A thickness probe travels just above boiler tubes. It needs a guard that takes the rubbing and lifts it over weld beads.

- Probe: 30 mm in diameter, with a strong magnet inside. Its face runs 1.5 mm above the tube's crown.
- The probe sits in an aluminium sleeve and stands 2.2 mm out of its end. The sleeve's nose is 34 mm in diameter and 5.5 long.
- Beads up to 3.5 mm high come from front and rear, at 5 m/min. The carriage can rise, and is pressed down with up to 35 N.
- The fitter sets the probe's height by turning the sleeve, and can grip it only by this part.
- Rollers and side plates leave a free circle of 48 mm about the probe's axis. Through an arch 30 mm wide in each side plate, fingers reach the guard.
- Scale, grit and water.
- 100 are needed each year.

The guard must be hard-wearing yet leave the probe's magnet alone, so it is 304, which is practically non-magnetic and doesn't rust. Everything about it is round, which makes it a turned part.

It is a cup bonded over the sleeve's nose, with 5 mm of overlap and 0.05 mm of radial play for the glue. Its lip closes round the probe and stands 0.3 past the probe's face, so steel touches first. But the lip alone doesn't keep the face off a bead that has passed it: a 3.5 mm bead follows the round of the tube, and on a 60 mm tube it lies 3.6 mm lower at the lip's sides than at the crown, so a bare face would sink 0.3 and rub on it. The probe's designer is therefore asked for a PEEK disc 30 mm across and 0.25 thick, punched from film and glued over the face, to take that rubbing. With 0.05 of glue behind it, it lies flush with the lip, whose bore of 30.2 keeps it from being pushed aside. It is renewed when worn.

From the narrow sole a 22 degree ramp runs out to a diameter of 47, inside the free circle. The ramp rises 3.0 mm and starts 1.2 above the crown, so it meets beads up to 4.2 mm high. At 35 N and a friction of 0.3, climbing one takes about 28 N of push.

Above the ramp a straight rim 4 mm high is knurled for the fitter's fingers.

CAD program (CadQuery, mm):

```python
"""Wear shoe."""

import math
import cadquery as cq

PROBE_D = 30
SHOE_D = 47
SHOE_RAMP = 22
SHOE_LIP = 2.5  # 0.3 past the probe's face, which the probe's wear disc and its glue fill
SHOE_SEAT = (34, 5.5)

SHOE_SOLE = PROBE_D / 2 + 1
SHOE_SECTION = [(PROBE_D / 2 + 0.1, -SHOE_LIP), (SHOE_SOLE, -SHOE_LIP), (SHOE_D / 2, (SHOE_D / 2 - SHOE_SOLE) * math.tan(math.radians(SHOE_RAMP)) - SHOE_LIP), (SHOE_D / 2, SHOE_SEAT[1] - 1),
                (SHOE_D / 2 - 0.5, SHOE_SEAT[1] - 0.5), (SHOE_SEAT[0] / 2 + 0.05, SHOE_SEAT[1] - 0.5), (SHOE_SEAT[0] / 2 + 0.05, 0), (PROBE_D / 2 + 0.1, 0)]


def make_wear_shoe():
    """z = 0 is the sleeve's end, and the sole faces down. The rim, drawn plain, is knurled to turn the sleeve."""
    return cq.Workplane("XZ").polyline(SHOE_SECTION).close().revolve(360, (0, 0), (0, 1))


result = make_wear_shoe()
```
